In an air actuator, this piece stops the output shaft at both ends of a quarter turn. It stands on the shaft's gear, our datum height, and is driven by a 12-tooth spline of module 1.75, turned down to 21 mm with two flats 19.4 mm apart. Two parallel M6 stop bolts point at it from the front, 9.5 mm up and 10.5 mm to either side of the shaft's axis; their 4.8 mm tips end 11 mm in front of that axis, and each can be reset to trim its end of the turn by 5 degrees either way. One must stop it at each end; with the shaft against the left one, as set, the spline's flats face front and back. At a stall the shaft brings 52 Nm. Racks pass 0.5 mm below it. A cylinder wall leaves 11.8 mm of height at 16.5 mm radius; further up there is a 25 mm recess, with a thrust ring at 16 mm. An O-ring 18.6 mm across must pass through the hole in assembly. 10,000 a year.

Each bolt meets the cam 10.5 mm off the axis, so a stall presses with 52,000 / 10.5 = 5 kN. With the turn trimmed 5 degrees short, the cam meets the inner edge of the bolt's tip, at a lever of only 7.2 mm: 52,000 / 7.2 = 7.2 kN. That calls for hardened steel, and the toothed hole suits sintering: the press forms it in one stroke if every step faces the same way.

The shape is three steps. A full ring, 33 mm across and 5.8 mm high, passes 0.7 mm under the bolts and ties the spline together. On it stands a lobe up to 11.2 mm, 0.6 mm below the cylinder wall, with two flats at right angles, each 11 mm from the axis. A 24.4 mm hub goes on to 15.7 mm as a spacer, with 0.3 mm of float under the thrust ring.

The hole has 0.2 mm of play on the spline, two flats for timing and a clear bore of 19.2 mm, so the O-ring passes untouched. Its tooth gaps have 0.3 mm fillets. Stress there is high, so the first cams need an endurance test, with the turn trimmed 5 degrees short.

The part in CadQuery (millimetres):

```python
"""Stop cam. A full ring under the stop bolts carries the lobe; the hub above it is a spacer."""

import math
import cadquery as cq

CEILING_Z = 32
MODULE, TEETH, SHIFT, PRESSURE, BACKLASH = 1.75, 12, 0.3, 20, 0.1
PITCH_R = MODULE * TEETH / 2
DATUM_R = PITCH_R + SHIFT * MODULE
ROOT_R = DATUM_R - 1.25 * MODULE
GEAR_HALF = 15
SPLINE_D = 21
SPLINE_AF = 19.4
SPLINE_PLAY = 0.2
THRUST_T = 1
END_FLOAT = 0.3
CAM_R, CAM_FACE, CAM_HEEL, CAM_HUB_R = 16.5, 11, 6.5, 12.2
CAM_RING_H, CAM_LOBE_H, CAM_H = 5.8, 11.2, CEILING_Z - THRUST_T - END_FLOAT - GEAR_HALF
CAM_BORE = 19.2  # of the cam and its thrust bearing: the upper O-ring, 18.6 as fitted, passes without touching


def tan(degrees):
    return math.tan(math.radians(degrees))


def gear_outline(backlash, outside, rounding):
    """A gear cut off at the outside radius, with rounded tooth corners."""
    base = PITCH_R * math.cos(math.radians(PRESSURE))
    involute = lambda r: math.tan(math.acos(base / r)) - math.acos(base / r)
    thickness = MODULE * (math.pi / 2 + 2 * SHIFT * tan(PRESSURE)) - backlash
    half = lambda r: thickness / 2 / PITCH_R + involute(PITCH_R) - involute(r)  # half a tooth's angle
    polar = lambda r, a: (r * math.cos(a), r * math.sin(a))

    # the rounding's centre lies on an involute parallel to the flank
    centre_r = outside - rounding
    centre_a = half(centre_r) - rounding / base
    roll = math.sqrt(centre_r**2 - base**2) + rounding
    flank_r = math.hypot(base, roll)
    normal = half(base) - roll / base + math.pi / 2
    x, y = polar(centre_r, centre_a)
    dx, dy = polar(rounding, (centre_a + normal) / 2)
    middle_r, middle_a = math.hypot(x + dx, y + dy), math.atan2(y + dy, x + dx)

    radii = [base + (flank_r - base) * (k / 5) ** 2 for k in range(6)]
    step = 2 * math.pi / TEETH
    gear = cq.Workplane("XY").moveTo(*polar(base, -half(base)))
    for a in (k * step for k in range(TEETH)):
        gear = (
            gear.spline([polar(r, a - half(r)) for r in radii[1:]], includeCurrent=True)
            .threePointArc(polar(middle_r, a - middle_a), polar(outside, a - centre_a))
            .threePointArc(polar(outside, a), polar(outside, a + centre_a))
            .threePointArc(polar(middle_r, a + middle_a), polar(flank_r, a + half(flank_r)))
            .spline([polar(r, a + half(r)) for r in radii[-2::-1]], includeCurrent=True)
            .threePointArc(polar(ROOT_R, a + step / 2), polar(base, a + step - half(base)))
        )
    return gear.close()


def cam_lobe():
    """The lobe's two flats meet the stop bolts, a quarter turn apart."""
    reach = 2 * CAM_R
    return (
        cq.Workplane("XY")
        .polyline([
            (CAM_FACE, CAM_HEEL), (CAM_FACE, reach), (-reach, reach),
            (-reach, -CAM_FACE), (-CAM_HEEL, -CAM_FACE), (-CAM_HEEL, CAM_HEEL),
        ])
        .close()
        .extrude(CAM_LOBE_H)
        .intersect(cq.Workplane("XY").circle(CAM_R).extrude(CAM_LOBE_H))
    )


def cam_hole():
    """Fits the pinion's spline two ways round, and both are right."""
    outside = (SPLINE_D + SPLINE_PLAY) / 2
    flats = cq.Workplane("XY").box(
        2 * SPLINE_D, SPLINE_AF + SPLINE_PLAY, CAM_H, centered=(True, True, False)
    )
    return gear_outline(BACKLASH - SPLINE_PLAY, outside, 0.3).extrude(CAM_H).intersect(flats)


cam = (
    cq.Workplane("XY")
    .circle(CAM_R)
    .extrude(CAM_RING_H)
    .union(cam_lobe())
    .union(cq.Workplane("XY").circle(CAM_HUB_R).extrude(CAM_H))
    .cut(cq.Workplane("XY").circle(CAM_BORE / 2).extrude(CAM_H))
    .cut(cam_hole())
)

result = cam
```
